- Holds a round window in the lamp and rear-camera ports of a sewer crawler, and comes out when a glass is scratched.
- Measured from the port's outer face: an M30 × 1 thread runs 6.5 mm deep. The glass, 28.5 mm across and 3 thick, lies with its outer face 5 mm down, on an O-ring that must stay squeezed. At the rear camera the outer face is the housing's: a panel of 36 × 39 mm round the port is sunk 0.8 mm below it, and the thread starts there.
- The port behind the glass is 22 mm wide; do not narrow the view.
- Nothing may stand out where rags could catch.
- Up to 1 bar from inside, acting on about 26 mm across, so 53 N on the glass. 10 m of water from outside.
- Three go into each machine: 450 a year.

A threaded ring presses the glass evenly all round, which separate screws would not. It is turned from 6061 bar, threaded M30 × 1 over its whole 5 mm, and hard-anodised. At that length it ends flush with the port's outer face when the glass is home. At the rear camera it stands 0.8 mm above the sunk panel, but no further out than the housing round it, and its chamfer takes up 0.7 mm of that step, so rags find no edge to catch.

The bore is 22 mm, the same as the port behind, and leaves a land about 3 mm wide on the rim of the glass. The thread carries only 53 N plus the squeeze of the O-ring, so 4 mm of wall is ample.

A hexagon or a knurled rim would stand out and catch rags. Two blind holes of 1.5 mm on a 25.3 mm circle take a pin spanner instead. Both ends of the thread are chamfered 0.7 mm, so it starts easily in a gritty port.

The model, in CadQuery:

```python
"""Bezel. z = 0 on the glass, +z outward; z = 5 is level with the port's outer face."""

import math
import cadquery as cq

BEZEL_THREAD = 30
BEZEL_T = 5
PORT_D = 22

bezel = (
    cq.Workplane("XY")
    .circle(BEZEL_THREAD / 2)
    .circle(PORT_D / 2)
    .extrude(BEZEL_T)
    .edges(cq.selectors.RadiusNthSelector(-1))
    .chamfer(0.7)
)

# for a pin spanner
d, depth = 1.5, 2
tip = d / 2 / math.tan(math.radians(59))
pin_hole = (
    cq.Workplane("XZ")
    .polyline([(0, 0), (d / 2, 0), (d / 2, -depth), (0, -depth - tip)])
    .close()
    .revolve(360, (0, 0), (0, 1))
)
for x in (25.3 / 2, -25.3 / 2):
    bezel = bezel.cut(pin_hole.translate((x, 0, BEZEL_T)))

result = bezel
```
